Design the backbone of a small spinning lure. It links the line to the hook and carries everything else. Measure from the front face of the weight.

- Weight: 6.7 mm across, reaching 15.1 mm back, with a 1.5 mm bore countersunk to 2.55 mm in front and 3.75 mm behind. It must be held both ways.
- Hook: ring eye of 0.75 mm wire, 1.95 mm inside, hanging free behind the weight. It must not come off.
- Three loose beads with 0.8 mm holes fill the 9.2 mm ahead of the weight. The rearmost is a 2.4 mm ball and needs a seat against 1.1 N of rearward thrust.
- A spinning clevis with 0.8 mm eyes, 1.2 mm outside, needs a stop 20.2 mm ahead of the datum.
- Line, or a snap up to 1 mm thick, joins at the front.

Pull is 20 N, line to hook, without lasting bend. Fresh water. Everything threads on from the front. 200,000 a year.

One wire does all of it: 0.6 mm stainless spring steel 301, which leaves 0.2 mm of play in the 0.8 mm holes.

At the rear it turns through a loop, 3.1 mm outside, and comes back through the weight. The two legs measure 1.22 mm together in the 1.5 mm bore, so the weight keeps the loop shut. The loop is too wide to enter the bore. The returning end bends down ahead of the weight at 1.6 mm radius. That bend stops the weight and seats the ball, and the end stays inside the weight's outline.

The front eye is 2.0 mm inside, to pass a 1 mm snap. The 2.6 wraps that close it are 1.84 mm across, so the clevis stops against them.

As an open hook the eye sees 20 × 1.3 / 0.0212 = 1,230 MPa, or about 1,550 MPa with curvature and direct pull. The wire yields near 1,700 MPa.

A wire former bends the loop; tail, eye and wraps are closed after threading.

The part in FreeCAD (millimetres):

```python
"""Shaft. x runs back from the tip of the line eye, so the weight's front face is at x = 25.65; z is up from the main leg's centre."""

import FreeCAD as App
import Part
from FreeCAD import Vector
from math import acos, atan, cos, pi, radians, sin, sqrt, tan

WIRE = 0.6
LAY = WIRE + 0.02  # centre to centre, where the wire lies against itself
EYE_R, EYE_NECK, EYE_KINK_R = 1.3, 45, 0.8
WRAP_X, WRAPS = 3.55, 2.6
LOOP_X, LOOP_R = 41.45, 1.25
LOOP_NECK, LOOP_KINK_R = 30, 1.2  # the loop's shoulders and the return leg lie inside the weight
TAIL_X, TAIL_R, TAIL_DROP = 25.15, 1.6, 3.4


def tangent_arc(start, tangent, end):
    """An arc from start to end that sets off along the unit vector tangent."""
    chord = end - start
    length = chord.Length
    chord.normalize()
    middle = start + (tangent + chord) * (length / (2 * (1 + tangent.dot(chord))))
    return Part.Arc(start, middle, end).toShape()


def shaft_path():
    """The wire's centre line: tail, return leg, hook loop, main leg, line eye, wraps."""
    neck, lead_angle = radians(LOOP_NECK), atan(1 / (2 * pi))
    loop_kink = LOOP_X - LOOP_R / sin(neck) + LAY / 2 / tan(neck)
    low, high = ((LOOP_X - LOOP_R * sin(neck), -LAY / 2 + side * LOOP_R * cos(neck)) for side in (-1, 1))
    loop_cut = LOOP_KINK_R * tan(neck / 2)  # from the kink's corner to the ends of its arc
    kink_x, kink_z = loop_kink + loop_cut * cos(neck), loop_cut * sin(neck)

    eye_neck = radians(EYE_NECK)
    eye_x = EYE_R + WIRE / 2
    eye_kink = eye_x + EYE_R / sin(eye_neck)
    eye_cut = EYE_KINK_R * tan(eye_neck / 2)
    eye_start = (eye_x + EYE_R * sin(eye_neck), EYE_R * cos(eye_neck))

    # From the foot of the eye, one arc climbs behind the main leg and meets the wraps at a tangent
    turn_in = Vector(WRAP_X - sqrt(EYE_R**2 - LAY**2) * (1 + sin(lead_angle)) / cos(lead_angle), 0, -EYE_R)
    climb = acos(LAY / EYE_R)
    wrap_start = Vector(0, sin(climb), -cos(climb))
    wrap_axis = Vector(1, 0, 0)
    wraps = Part.makeHelix(LAY, LAY * WRAPS, LAY)
    wraps.Placement = App.Placement(
        Vector(WRAP_X, 0, 0),
        App.Rotation(wrap_start, wrap_axis.cross(wrap_start), wrap_axis, "ZXY"),
    )

    flat = [
        (TAIL_X, -TAIL_DROP),
        (TAIL_X, -LAY - TAIL_R),
        (TAIL_X + TAIL_R, -LAY),
        (loop_kink - loop_cut, -LAY),
        (kink_x, -LAY - kink_z),
        low,
        high,
        (kink_x, kink_z),
        (loop_kink - loop_cut, 0),
        (eye_kink + eye_cut, 0),
        (eye_kink - eye_cut * cos(eye_neck), eye_cut * sin(eye_neck)),
        eye_start,
        (eye_x, -EYE_R),
    ]
    points = [Vector(x, 0, z) for x, z in flat]
    points += [turn_in, Vector(WRAP_X, 0, 0) + wrap_start * LAY]

    # Straights and arcs alternate, and each arc carries on from the straight before it
    edges = []
    for start, bend, end in zip(points[::2], points[1::2], points[2::2]):
        edges.append(Part.makeLine(start, bend))
        edges.append(tangent_arc(bend, (bend - start).normalize(), end))
    return Part.Wire(edges + wraps.Edges)


path = shaft_path()

profile = Part.Wire(Part.makeCircle(WIRE / 2, Vector(TAIL_X, 0, -TAIL_DROP), Vector(0, 0, 1)))
result = path.makePipeShell([profile], True, False)
Part.show(result)
```
